The bucket is the base of a table tennis robot: it stores loose 40 mm balls, leads them to a pickup at its back, and carries the robot's 1.5 kg body. Measure from the table and from the upright ball column at x = y = 0, with the front toward -y. The pickup turns on an axis along y, 72 up; its housing reaches 65 from that axis and lies between y = -8 and 41, and a heel on its back, 30 wide and 20 up, bears on the bucket's rear wall at y = 42.65. Its longest stirring spring sweeps 35 from the axis as far forward as y = -96, and must clear the floor. The body's flange bears at y = 51.7 on two M6 carriage bolts at x = ±108, 150 up, tightened from the front. A basket of 4 mm wire rests on top, its wire's centre 178 up, at y = 61 along the rear and at x = ±144 there, closing to ±137 at y = -135. Its hooks slide under from the front, and it must stay on yet pull off by hand. A 2 mm foam strip lies underneath. Yearly need: 5,000.

Balls must roll to the pickup unaided, so the bowl is a U-shaped trough whose keel falls 41 mm over 220, about 11 degrees. It ends in a well 104 wide with its floor 4.5 above the table, which leaves at least 2.5 under the pickup's housing. A thin rib on each side of the column rolls balls out of the narrow rear corners.

At 5,000 a year this is an ABS injection moulding with 3 mm walls, 2.5 under the well. A skirt, 1.8 thick at its foot and tied by a grid of ribs, carries the bowl. The flat rim at 176 takes the basket's wire and gives the hooks an edge to grip. A tab 30 wide and 0.8 high holds the rear wire; its 3.6 lead-in rises at 12.5 degrees, so the wire rides over it by hand as the basket goes on. Coming off, the wire meets the tab's upright back edge at 53 degrees, so the basket's rear must be lifted as it is pulled: the hooks' 0.6 of play lets the wire rise about 0.7 of the 0.8, and it bends for the rest.

Each bolt gets a flat seat 20 square with a 6.6 square hole, so it can't turn while its nut is tightened. A slide behind the rear wall forms the holes and the seats for the bolts' heads. The seats' front faces come from the core. If they were only 20 high too, each would stand 0.17 proud of the drafted wall at its lower edge, an undercut as the core draws upward. So each front face runs on down to 130 above the table, where it meets the wall.

The part in build123d (millimetres):

```python
"""Bucket."""

import functools
import math
from build123d import *

DRAFT = 1
RIB_DRAFT = 0.6
CHANNEL = 21.5  # half the clear width
FEED_Z = 72
PICKUP_R = 40  # circle of the balls' centres round the pickup wheel
PAD_T = 2
BUCKET_WALL = 3
RIM_Z = 176
RIM_W = 12
RIM_EDGE_R, RIM_COVE_R = 2.5, 3
TROUGH = {  # half sections (x, z) from the keel up, at the rear and at the front
    60: [(0, 3), (46, 9), (85, 33), (112, 73), (127, 122), (137, 182)],
    -160: [(0, 44), (46, 48), (86, 63), (108, 96), (119, 136), (128, 182)],
}
FRONT_Y = -155
FRONT_BOW_R = 330
FRONT_DRAFT = 4
FRONT_EDGE_R = 18
REAR_Y = 55.5
REAR_EDGE_R = 10
LEDGE_Z = 122
SKIRT_REAR = (127, 47)  # corners (x, y) at SKIRT_TOP
SKIRT_FRONT = (91, -112)
SKIRT_BOW = 10
SKIRT_TOP = 142
SKIRT_FOOT_T = 1.8
SKIRT_CORNER_R, SKIRT_BLEND_R = 12, 4
WELL = (52, -10, 4.5)  # half width, front and floor of the pocket for the pickup
CHUTE = (22, 45)  # slope and length of the funnel from the floor down to the pickup's track
RAMP_X, RAMP_T = 99, 1.2  # a rib on each side of the column rolls the balls out of the narrow corner there
RAMP_TOP = [(48, 122), (-34, 103), (-39, 60)]  # (y, z) from the rear to the front
FLOOR_RIBS_X, FLOOR_RIBS_Y, FLOOR_RIB_T = (-72, 0, 72), (-88, -50, 12), 1.8
RIM_REAR = (144.7, 65)
RIM_FRONT = (137.5, -137)
RIM_CORNER_R = (10, 28)
TAB = (30, 3.6, 0.8)  # the basket's rear wire springs over it, on and off: width, lead-in, height
TAB_STOP = (1.6, 3)  # and comes up against this wall behind it
STUD_X, STUD_Z = 108, 150
STUD_NECK = 4
STUD_HOLE = 6.6
SEAT_Y = 51.7  # where the body's flange bears on the bucket
SEAT = 20
SEAT_FOOT = 129  # the flange's seat runs on down into the drafted wall, so that the core can draw upward
RING_WIRE_D = 4
FOOT_RING_Z = RIM_Z + RING_WIRE_D / 2
FOOT_RING = [(144, 61, FOOT_RING_Z, 10), (137, -135, FOOT_RING_Z, 20), (94, -150, FOOT_RING_Z, 150), (31, -162, FOOT_RING_Z, 150)]


def tan(angle):
    return math.tan(math.radians(angle))


def both_sides(half):
    """A whole outline from its right half."""
    return [*half, *((-p[0], *p[1:]) for p in reversed(half) if p[0])]


def drafted(sketch, start, end, angle=DRAFT, on=Plane.XY):
    """The sketch at the height start, drawn in by the draft angle toward the height end."""
    solids = []
    for face in sketch.faces():
        with BuildPart() as body:
            extrude(face, abs(end - start), dir=(0, 0, end - start))
            if angle:
                draft(body.faces().filter_by(lambda f: abs(f.normal_at().Z) < 0.5), Plane.XY, angle if end > start else -angle)
        solids.append(body.part.solid().moved(on.location * Pos(0, 0, start)))
    return Part(solids)


def posts(places, diameter, start, end, angle=RIB_DRAFT, on=Plane.XY):
    with BuildSketch() as circles:
        with Locations(*places):
            Circle(diameter / 2)
    return drafted(circles.sketch, start, end, angle, on)


def outline(corners, radii=0):
    """A polygon with rounded corners: one radius for all, or one for each."""
    anticlockwise = sum(a[0] * b[1] - a[1] * b[0] for a, b in zip(corners, [*corners[1:], corners[0]])) > 0
    with BuildSketch() as shape:
        Polygon(*(corners if anticlockwise else corners[::-1]), align=None)
        for corner, radius in zip(corners, radii if isinstance(radii, (list, tuple)) else [radii] * len(corners)):
            if radius:
                fillet(shape.vertices().sort_by_distance((*corner, 0))[0], radius)
    return shape.sketch


def oblong(x0, x1, y0, y1, radius=0):
    return outline([(x0, y0), (x1, y0), (x1, y1), (x0, y1)], radius)


def turned(profile, axis=Axis.Z):
    """A solid of revolution from (radius, place along the axis), about z or y."""
    with BuildPart() as body:
        with BuildSketch(Plane.XZ if axis == Axis.Z else Plane.XY):
            Polygon(*profile, align=None)
        revolve(axis=axis)
    return body.part


def trough(inset):
    """The bucket's bowl: a U that deepens toward the rear, between a bowed front and a flat back."""
    with BuildPart() as bowl:
        sections = []
        for y, half in TROUGH.items():
            curve = Edge.make_spline([Vector(x, y, z) for x, z in both_sides(half[::-1])])
            points = [curve @ (k / 16) + (curve % (k / 16)).cross(Vector(0, -inset, 0)) for k in range(17)]
            sections.append(Face(Wire([Edge.make_spline(points, parameters=list(range(17))), Edge.make_line(points[-1], points[0])])))
        loft(sections, ruled=True)
        add(posts([(0, FRONT_Y + FRONT_BOW_R)], 2 * (FRONT_BOW_R - inset), RIM_Z, -10, FRONT_DRAFT).rotate(Axis((0, FRONT_Y + FRONT_BOW_R, 0), (0, 0, 1)), 90), mode=Mode.INTERSECT)
        split(bisect_by=Plane((0, REAR_Y - inset, RIM_Z), z_dir=(0, -1, tan(DRAFT))))
        long_edges = bowl.edges().sort_by(SortBy.LENGTH)[-2:].sort_by(Axis.Y)
        fillet(long_edges[0], FRONT_EDGE_R - inset)
        fillet(bowl.edges().sort_by(SortBy.LENGTH).filter_by(lambda e: e.center().Y > 0)[-1], REAR_EDGE_R - inset)
    return bowl.part


def skirt_corners(inset):
    """(x, y, radius)"""
    (rear_x, rear_y), (front_x, front_y), radius = SKIRT_REAR, SKIRT_FRONT, SKIRT_CORNER_R - inset
    return both_sides([(rear_x - inset, rear_y - inset, radius), (front_x - 0.8 * inset, front_y + inset, radius), (0, front_y - SKIRT_BOW + inset, FRONT_BOW_R)])


def skirt_outline(inset):
    corners = skirt_corners(inset)
    return outline([corner[:2] for corner in corners], [corner[2] for corner in corners])


SKIRT_LEAN = (SKIRT_TOP - PAD_T) * tan(RIB_DRAFT)


def under_ledge(inset):
    """Below the ledge the back steps in to the skirt."""
    back = lambda z: SKIRT_REAR[1] - inset - (SKIRT_TOP - z) * tan(RIB_DRAFT)
    step = outline([(back(-5), -5), (80, -5), (80, LEDGE_Z + inset + 8), (back(LEDGE_Z + inset), LEDGE_Z + inset)])
    return drafted(step, -200, 200, 0, Plane.YZ)


@functools.cache
def bucket_body(inset):
    """Bowl, well and chute."""
    (half_width, front, floor), (slope, run) = WELL, CHUTE
    grown = BUCKET_WALL - inset
    chute = [(PICKUP_R + CHANNEL + grown + (y - front) * tan(slope), y) for y in (front + 4, front - run)]
    with BuildPart() as body:
        add(trough(inset))
        add(drafted(oblong(-half_width - grown, half_width + grown, front - grown, REAR_Y, 5 + grown), 50, floor if inset else PAD_T))
        add(turned([(0, chute[0][1]), *chute, (0, chute[1][1])], Axis.Y).moved(Location((0, 0, FEED_Z), (0, -90, 0))))
        add(under_ledge(inset), mode=Mode.SUBTRACT)
    return body.part


def floor_ribs():
    """A grid between the skirt's walls, under the bowl."""
    half, low = FLOOR_RIB_T / 2, PAD_T + 2
    strips = [oblong(x - half, x + half, FRONT_Y, REAR_Y) for x in FLOOR_RIBS_X] + [oblong(-RIM_REAR[0], RIM_REAR[0], y - half, y + half) for y in FLOOR_RIBS_Y]
    with BuildPart() as ribs:
        for strip in strips:
            add(drafted(strip, low, LEDGE_Z, -RIB_DRAFT))
        add(drafted(skirt_outline(SKIRT_LEAN + 1), low, LEDGE_Z, 0), mode=Mode.INTERSECT)
    return ribs.part


def ball_ramps():
    (rear, top), _, (front, _) = RAMP_TOP
    with BuildPart() as ramps:
        for x in (-RAMP_X, RAMP_X):
            add(drafted(oblong(x - RAMP_T / 2, x + RAMP_T / 2, front, rear), top, 40, -RIB_DRAFT))
        add(drafted(outline([*RAMP_TOP, (front, 40), (rear, 40)], [0, 8, 0, 0, 0]), -200, 200, 0, Plane.YZ), mode=Mode.INTERSECT)
        add(bucket_body(BUCKET_WALL / 2), mode=Mode.INTERSECT)
    return ramps.part


def stud_places():
    return [(-STUD_X, STUD_Z), (STUD_X, STUD_Z)]


STUD_HEAD_Y = SEAT_Y + STUD_NECK + 0.1


def skirt_room():
    with BuildPart() as room:
        add(drafted(skirt_outline(SKIRT_LEAN + SKIRT_FOOT_T), PAD_T, SKIRT_TOP + 1, 0.5))
        add(floor_ribs(), mode=Mode.SUBTRACT)
        add(bucket_body(0), mode=Mode.SUBTRACT)
    return room.part


with BuildPart() as bucket:
    add(trough(0))
    add(drafted(skirt_outline(0), SKIRT_TOP, PAD_T, RIB_DRAFT))
    fillet(bucket.edges(Select.NEW), SKIRT_BLEND_R)
    with BuildSketch(Plane.XY.offset(RIM_Z)):  # rim
        with BuildLine():
            bow = ThreePointArc(RIM_FRONT, (0, FRONT_Y - RIM_W), (-RIM_FRONT[0], RIM_FRONT[1]))
            Polyline(bow @ 1, (-RIM_REAR[0], RIM_REAR[1]), RIM_REAR, bow @ 0)
        corners = make_face().vertices().group_by(Axis.Y)
        fillet(corners[-1], RIM_CORNER_R[0])
        fillet(vertices().group_by(Axis.Y)[0], RIM_CORNER_R[1])
    extrude(amount=-BUCKET_WALL)
    fillet(bucket.faces().filter_by(Plane.XY).sort_by(Axis.Z)[-2].inner_wires()[0].edges(), RIM_COVE_R)
    add(under_ledge(0), mode=Mode.SUBTRACT)
    add(skirt_room(), mode=Mode.SUBTRACT)
    add(bucket_body(BUCKET_WALL), mode=Mode.SUBTRACT)
    fillet(bucket.faces().filter_by(Plane.XY).sort_by(Axis.Z)[-1].inner_wires()[0].edges(), RIM_EDGE_R)
    add(ball_ramps())
    for x, z in stud_places():  # flat seats for the flange and the stud's head, and a square hole for its neck
        add(drafted(oblong(x - SEAT / 2, x + SEAT / 2, z - SEAT / 2, z + SEAT / 2, 2), -STUD_HEAD_Y, -SEAT_Y - 1, 0, Plane.XZ))
        add(drafted(oblong(x - SEAT / 2, x + SEAT / 2, SEAT_FOOT, z + SEAT / 2), -SEAT_Y - 1, -SEAT_Y, 0, Plane.XZ))
        add(drafted(oblong(x - STUD_HOLE / 2, x + STUD_HOLE / 2, z - STUD_HOLE / 2, z + STUD_HOLE / 2), -STUD_HEAD_Y, -SEAT_Y, 0, Plane.XZ), mode=Mode.SUBTRACT)
    width, length, height = TAB
    catch = FOOT_RING[0][1] - math.sqrt(height * (RING_WIRE_D - height))
    add(drafted(outline([(catch - length, RIM_Z), (catch, RIM_Z), (catch, RIM_Z + height)]), -width / 2, width / 2, 0, Plane.YZ))
    add(drafted(oblong(-width / 2, width / 2, RIM_REAR[1] - TAB_STOP[0], RIM_REAR[1]), RIM_Z, RIM_Z + TAB_STOP[1], 0))

result = bucket.part
```
